The electronics and valve of our gas controller need a cover. Their block is 107 long and 29 high, their chassis 1 mm stainless 304. In mm, x from the outlet end, y from the base, z from the back:

- Chassis: end walls at x 1.2 and 105.8, back sheet up to y 113.7. M3 threads at z 14: outlet end y 42 and 98, inlet end y 42 (earth) and 56.
- Cable plug: sticks out of the inlet end at y 84, z 13.9, 39 tall with its posts.
- Lamps: three of 3 mm, facing up at x 71, z 10, 14 and 18.
- Parts inside reach z 26.

No gap may pass a 1 mm probe. With the cover off, tools must reach in from the front and top. Units stand at 32 pitch under a shelf at y 130. Flow direction must be marked. 2,000 a year, no large moulds.

Front, top and both ends are one piece, so taking it off opens every side that tools need. It is laser-cut and bent from 1 mm stainless 304, the chassis's own sheet, so the shop stocks one thickness for both and pays for no mould.

The cover goes on from the front, but the plug already sticks out of the inlet end. The cut-out there, 42 mm tall, is therefore open to the back edge and passes over the plug; the chassis wall behind closes it.

The probe sets the gaps. The lower edge stops 0.8 mm above the block, the ends clear the chassis by 0.2 mm, and the bend reliefs are 0.8 mm wide. The lamp holes are 2.5 mm, smaller than the lamps, so a straight probe meets a lamp.

It reaches z 28 and y 115, which leaves 4 mm between units and 15 mm under the shelf. An arrow engraved 0.3 mm deep points to the outlet and can't peel off.

The part in CadQuery (millimetres):

```python
"""Cover."""

import math

import cadquery as cq

LENGTH = 107
WIDTH = 28
HEIGHT = 115
BLOCK_H = 29
MID = WIDTH / 2
M3_CLEAR = 3.4
SHEET_T, COVER_R, COVER_Y = 1, 2, BLOCK_H + 0.8
ARROW_TIP, ARROW_W, ARROW_DEEP = (49, 39), 0.9, 0.3
ARROW_STROKES = [(9.2, 0), (4.6, 36), (4.6, -36)]  # length and angle, from the tip
LAMP_X, LAMP_HEIGHTS, LAMP_HOLE = 71, (10, 14, 18), 2.5
CHASSIS_R = 1
RELIEF = (2.8, 0.8)
PLAY = 0.2
BEND = CHASSIS_R + SHEET_T
SIDES_TOP = HEIGHT - 1.3
EAR_ANGLE = 60
OUTLET_SCREWS = (42, 98)
EARTH_Y = 42
INLET_SCREW_Y = 56
PLUG_Y = 84
CUTOUT = (42, 22)


def flange(width, height):
    """A bend from sheet on z = 0 into an upright leg, whose outer face is x = 0."""
    s = math.sqrt(0.5)
    return (
        cq.Workplane("XZ")
        .moveTo(-BEND, 0)
        .threePointArc((-BEND + BEND * s, BEND - BEND * s), (0, BEND))
        .lineTo(0, height)
        .lineTo(-SHEET_T, height)
        .lineTo(-SHEET_T, BEND)
        .threePointArc((-BEND + CHASSIS_R * s, BEND - CHASSIS_R * s), (-BEND, SHEET_T))
        .close()
        .extrude(width / 2, both=True)
        .edges("|X and >Z")
        .fillet(CHASSIS_R)
    )


corner = COVER_R + SHEET_T

# its ears close the corners over the rounded ends
top = flange(LENGTH - 2 * SHEET_T, WIDTH - PLAY)
for side in (1, -1):
    top = top.cut(
        cq.Workplane("XZ", origin=(-BEND, side * LENGTH / 2, BEND))
        .transformed(rotate=(0, 0, EAR_ANGLE))
        .center(-BEND, -BEND)
        .rect(2 * BEND, 2 * BEND)
        .extrude(side * (corner + RELIEF[1]))
    )

cover = (
    cq.Workplane("XY", origin=(0, COVER_Y, 0))
    .box(LENGTH, SIDES_TOP - COVER_Y, WIDTH, centered=False)
    .edges("|Y and >Z")
    .fillet(corner)
)
inside = (
    cq.Workplane("XY", origin=(SHEET_T, COVER_Y, 0))
    .box(LENGTH - 2 * SHEET_T, SIDES_TOP - COVER_Y, WIDTH - SHEET_T, centered=False)
    .edges("|Y and >Z")
    .fillet(COVER_R)
)
cover = cover.cut(inside)

# bend reliefs
slot_x = (LENGTH - 2 * corner - RELIEF[1]) / 2
reliefs = cq.Workplane("XY", origin=(LENGTH / 2, HEIGHT, WIDTH))
cover = cover.cut(reliefs.rect(LENGTH - 2 * corner, 2 * BEND).extrude(-SHEET_T))
cover = cover.cut(
    reliefs.pushPoints([(-slot_x, 0), (slot_x, 0)])
    .slot2D(2 * RELIEF[0], RELIEF[1], 90)
    .extrude(-SHEET_T)
)

top_plane = cq.Plane(origin=(LENGTH / 2, HEIGHT, WIDTH), xDir=(0, 1, 0), normal=(0, 0, -1))
cover = cover.union(cq.Workplane(obj=top.val().moved(top_plane.location)))

lamps = (
    cq.Workplane("XZ", origin=(0, HEIGHT, 0))
    .pushPoints([(LAMP_X, z) for z in LAMP_HEIGHTS])
    .circle(LAMP_HOLE / 2)
    .extrude(SHEET_T)
)
outlet_screws = (
    cq.Workplane("YZ")
    .pushPoints([(y, MID) for y in OUTLET_SCREWS])
    .circle(M3_CLEAR / 2)
    .extrude(SHEET_T)
)
inlet_screws = (
    cq.Workplane("YZ", origin=(LENGTH - SHEET_T, 0, 0))
    .pushPoints([(EARTH_Y, MID), (INLET_SCREW_Y, MID)])
    .circle(M3_CLEAR / 2)
    .extrude(SHEET_T)
)
# the cut-out passes over the plug
cutout = (
    cq.Workplane("YZ", origin=(LENGTH - SHEET_T, PLUG_Y, 0))
    .rect(CUTOUT[0], 2 * CUTOUT[1])
    .extrude(SHEET_T)
    .edges("|X")
    .fillet(COVER_R)
)
cover = cover.cut(lamps).cut(outlet_screws).cut(inlet_screws).cut(cutout)

# the engraved arrow gives the direction of flow
for length, angle in ARROW_STROKES:
    cover = cover.cut(
        cq.Workplane("XY", origin=(*ARROW_TIP, WIDTH))
        .transformed(rotate=(0, 0, angle))
        .center(length / 2, 0)
        .slot2D(length + ARROW_W, ARROW_W)
        .extrude(-ARROW_DEEP)
    )

result = cover
```
